Three of these join the two side rails of a small indoor robot and carry its deck; 3,000 are needed a year. The rails are 24 mm square with their inner faces 312 mm apart, and at each end four M4 x 35 screws come through the rail on a 16 mm square centred on the beam. Deck screws, also M4, cross the beam vertically 8 mm to either side of its centreline, at 8, 40, 56, 104, 120 and 136 mm each way from mid-length; all three beams should be interchangeable. Allow for 200 N spread along the beam, plus a 7.7 N m bending moment at each end from the wheels.

Screws must enter the ends and also cross the beam, which suits an extruded section with screw ports. I use 6061-T6, 24 mm square to match the rails, sawn to 312 mm.

Four 3.3 mm ports on the 16 mm square are tapped M4, 14 mm deep. A 35 mm screw through a 24 mm rail reaches 11 mm in. Each port opens into its corner cell, so the die needs no thin separate core for it.

The vertical 4.3 mm holes run in two rows, mirrored about the middle, so the beam fits either way round. There is one more pair of holes at 152 mm each way. They cross the tapped ports and leave each end screw 6.7 mm of its 11 mm of thread.

The moment is at most 200 × 312 / 8 + 7,700 = 15,500 N mm. Counting only the 1.25 mm top and bottom skins at a pair of holes, the section modulus is 320 mm³ and the stress 48 MPa. The deck screws must be tightened gently, to about 500 N, because they squeeze a hollow section.

CAD program (build123d, mm):

```python
"""Cross beam."""

from build123d import *

GRID = 8
M4, M4_CORE, M4_HOLE = 4, 3.3, 4.3
BEAM = 24
BEAM_WALL, BEAM_EDGE_R = 1.25, 0.5
BEAM_BORE, BEAM_SLOT = 8, 3.5
PORT_MOUTH, PORT_SLIT = 1.6, 1
PORT_THREAD = 14
CROSS_L = 312
CROSS_HOLES = (8, 40, 56, 104, 120, 136, 152)


def both(values):
    return sorted({side * v for v in values for side in (-1, 1)})


def mirrored(points):
    return [(sx * x, sy * y) for x, y in points for sx in (-1, 1) for sy in (-1, 1)]


PORTS = mirrored([(GRID, GRID)])


def beam_section():
    """A bore, a slot in each face, and four corner cells that each hold an M4 screw port."""
    near, far = BEAM_SLOT / 2 + BEAM_WALL, BEAM / 2 - BEAM_WALL
    ring, boss = BEAM_BORE / 2 + BEAM_WALL, M4_CORE / 2 + BEAM_WALL
    with BuildSketch() as cell:
        with Locations((near, near)):
            Rectangle(far - near, far - near, align=Align.MIN)
        Circle(ring, mode=Mode.SUBTRACT)
        with Locations((GRID - boss, GRID - boss)):
            RectangleRounded(BEAM, BEAM, boss, align=Align.MIN, mode=Mode.SUBTRACT)
        with Locations((GRID, GRID)):
            Circle(M4_CORE / 2)
            Rectangle(boss + 0.3, PORT_MOUTH, rotation=225, align=(Align.MIN, Align.CENTER))
        SlotCenterPoint((GRID + 1, GRID + 1), (far - PORT_SLIT / 2, far - PORT_SLIT / 2), PORT_SLIT)
    with BuildSketch() as section:
        Rectangle(BEAM, BEAM)
        with PolarLocations(BEAM / 2, 4):
            Rectangle(BEAM - 2 * ring, BEAM_SLOT, mode=Mode.SUBTRACT)
        fillet(section.vertices(), BEAM_EDGE_R)
        Circle(BEAM_BORE / 2, mode=Mode.SUBTRACT)
        with PolarLocations(0, 4):
            add(cell.sketch, mode=Mode.SUBTRACT)
    return section.sketch


length = CROSS_L
holes = CROSS_HOLES
tapped = True

with BuildPart() as beam:
    with BuildSketch(Plane.YZ):
        add(beam_section())
    extrude(amount=length / 2, both=True)
    if tapped:
        for end in (Plane.YZ.offset(length / 2), Plane.ZY.offset(length / 2)):
            with Locations(end), Locations(*PORTS):
                Hole(M4 / 2, PORT_THREAD)
    with Locations(*[(x, y) for x in both(holes) for y in (-GRID, GRID)]):
        Cylinder(M4_HOLE / 2, BEAM, mode=Mode.SUBTRACT)

result = beam.part
```
